A robot gripper's motor is covered by a thin square housing that stands between a base flange and a deck. The housing carries no load but must not rattle. This part fills the gap at its foot.

- The gap between flange and housing is 1 mm, and varies a little with the housing's sawn length. The housing must be kept up against the deck.
- The housing is 46 mm square outside and 43 mm inside, with its outer corners cut off 4.5 mm along each side.
- Three bosses, 8 mm in diameter, rise from the flange inside the housing. From the centre they stand at (−17.2, ±15.8) and (17.2, 0) mm.
- A circuit board lies 3 mm above the flange; don't touch it.
- Dry indoor use, 200 a year.

The gap varies and the load is nearly nothing, so the part should be soft and thicker than the gap. I take 1.5 mm foam sheet: squeezed to 1 mm, it gives up a third of its thickness and still pushes the housing upward.

Laser cutting needs no tool and suits a flat outline at this volume.

The outside follows the housing. The wall covers only the outer 1.5 mm, and a ring that narrow would be limp to handle, so the opening is 38 mm across and the band 4 mm wide. That band runs into the three bosses. Round cut-outs 0.4 mm larger than the bosses clear them and also locate the ring. At the narrowest place 1.6 mm of foam is left outside a boss, so the wall is supported all the way round. At 1.5 mm high, the inner part of the band stays well below the board.

The model, in CadQuery:

```python
"""Housing gasket."""

import cadquery as cq


def both(x, y):
    return [(x, y), (x, -y)]


HOUSING_W = 46
HOUSING_CORNER = 4.5
GASKET_T = 1.5
GASKET_IN = 38
MOTOR_CORNER = 4
BOARD_BOSSES = [*both(-17.2, 15.8), (17.2, 0)]
BOARD_BOSS_D = 8


def octagon(width, corner):
    return cq.Workplane("XY").rect(width, width).extrude(GASKET_T).edges("|Z").chamfer(corner)


def make_housing_gasket():
    bosses = cq.Workplane("XY").pushPoints(BOARD_BOSSES).circle(BOARD_BOSS_D / 2 + 0.2).extrude(GASKET_T)
    return octagon(HOUSING_W, HOUSING_CORNER).cut(octagon(GASKET_IN, MOTOR_CORNER)).cut(bosses)


result = make_housing_gasket()
```
